On each side of a delivery robot, a round plastic wheel cover needs something firm behind it that keeps a 150 N knock at its centre off the turning tyre; 4,000 are needed a year. Taking the cover's centre on its mounting face as datum, the tyre runs 17 mm further in, and the only structure is a horizontal deck, its top 78.8 mm above the centre, with M4 nuts 21 mm inward and 33 mm to either side. The cover has a 152 mm rim and three screws from behind at radius 44.5 mm, one of them straight below the centre; a lamp ring's 6 x 8 mm plug comes through 58 mm above the centre, and the robot's side covers end 68 mm below it.

The plate can hang only from the deck above, so it is a cantilever: a disc on a 90 mm wide neck whose top is folded inward as a foot. The knock acts 78.8 mm below the foot and bends the fold with 11.8 N m. In 3.04 mm S235 the section modulus there is 139 mm³, which gives 85 MPa. The plate itself bends by about half a millimetre, and 14 mm are free behind it.

The disc is 154 mm across, so the cover's rim lies on it nearly all round. It is cut off straight 68 mm below the centre, level with the side covers, and only there does the rim stand free. The foot's two M4 screws are driven from above. A 12 mm hole lets the lamp's plug through. Laser cutting and one bend make it, and dark paint keeps it from showing round the cover.

CAD program (build123d, mm):

```python
"""Wheel guard. Its outer face is z = 0, centred on the cover; the foot at +y is folded inward."""

import math
from build123d import *

SIDES = (1, -1)
BASE_BOTTOM = 42
COVER_Z = 110
RING_D = 152
COVER_SCREW_R = 44.5
GUARD_X, GUARD_T, GUARD_NECK = 239.5, 3.04, 90  # the plate behind each wheel cover
PLATE_Z = 28
PLATE_T = 4.76
PLATE_TOP = PLATE_Z + PLATE_T
DECK_T = 3.04
PILLAR_L = 153
DECK_Z = PLATE_TOP + PILLAR_L
DECK_TOP = DECK_Z + DECK_T
KEY_HOLE_D = 12
RING_LEAD_Z = 58
CLEAR = {3: 3.4, 4: 4.5, 5: 5.5, 6: 6.6}


def sin(degrees):
    return math.sin(math.radians(degrees))


def cos(degrees):
    return math.cos(math.radians(degrees))


def tan(degrees):
    return math.tan(math.radians(degrees))


def around(radius, angle):
    """A place on the plate's face, by its angle from straight below the centre toward +x."""
    return radius * sin(angle), -radius * cos(angle)


def corners(x, y):
    return [(x, y), (-x, y), (-x, -y), (x, -y)]


def peg(at, way, d, length, draft=0.0):
    """A round pin from a point along a way, which grows by its draft."""
    if not draft:
        return Solid.make_cylinder(d / 2, length, Plane(at, z_dir=way))
    return Solid.make_cone(d / 2, d / 2 + length * tan(draft), length, Plane(at, z_dir=way))


def strip(points, thickness, inner_r):
    """The section of bent stock about a middle line, with one inside radius at every corner."""
    ways = [(Vector(b) - Vector(a)).normalized() for a, b in zip(points, points[1:])]
    pairs = list(zip(ways[:1] + ways, ways + ways[-1:]))
    mitres = [Vector(-(a.Y + b.Y), a.X + b.X) * (thickness / 2 / (1 + a.dot(b))) for a, b in pairs]
    left, right = ([Vector(p) + m * side for p, m in zip(points, mitres)] for side in SIDES)
    section = Face(Wire.make_polygon(left + right[::-1]))
    for (a, b), *both in list(zip(pairs, left, right))[1:-1]:
        for corner, radius in zip(both[:: 1 if a.cross(b).Z > 0 else -1], (inner_r, inner_r + thickness)):
            section = section.fillet_2d(radius, [section.vertices().sort_by_distance(corner)[0]])
    return section


def upright_holes(d, places, low=-300, high=300):
    return [peg((x, y, low), (0, 0, 1), d, high - low) for x, y in places]


GUARD_FEET = corners(GUARD_X - 21, GUARD_NECK / 2 - 12)

t, top = GUARD_T, DECK_TOP - COVER_Z + GUARD_T / 2
with BuildPart() as guard:
    extrude(Plane.YZ * strip([(0, -t / 2), (top, -t / 2), (top, -30)], t, t), amount=GUARD_NECK / 2, both=True)
    with BuildSketch():
        Circle(RING_D / 2 + 1)
        Rectangle(200, 2 * (COVER_Z - BASE_BOTTOM), mode=Mode.INTERSECT)
    extrude(amount=-t)
    add(upright_holes(CLEAR[3], (around(COVER_SCREW_R, a) for a in range(0, 360, 120)), -5, 5), mode=Mode.SUBTRACT)
    add(upright_holes(KEY_HOLE_D, [(0, RING_LEAD_Z)], -5, 5), mode=Mode.SUBTRACT)
    add([peg((side * GUARD_FEET[0][1], top - 5, GUARD_FEET[0][0] - GUARD_X), (0, 1, 0), CLEAR[4], 10) for side in SIDES], mode=Mode.SUBTRACT)

result = guard.part
```
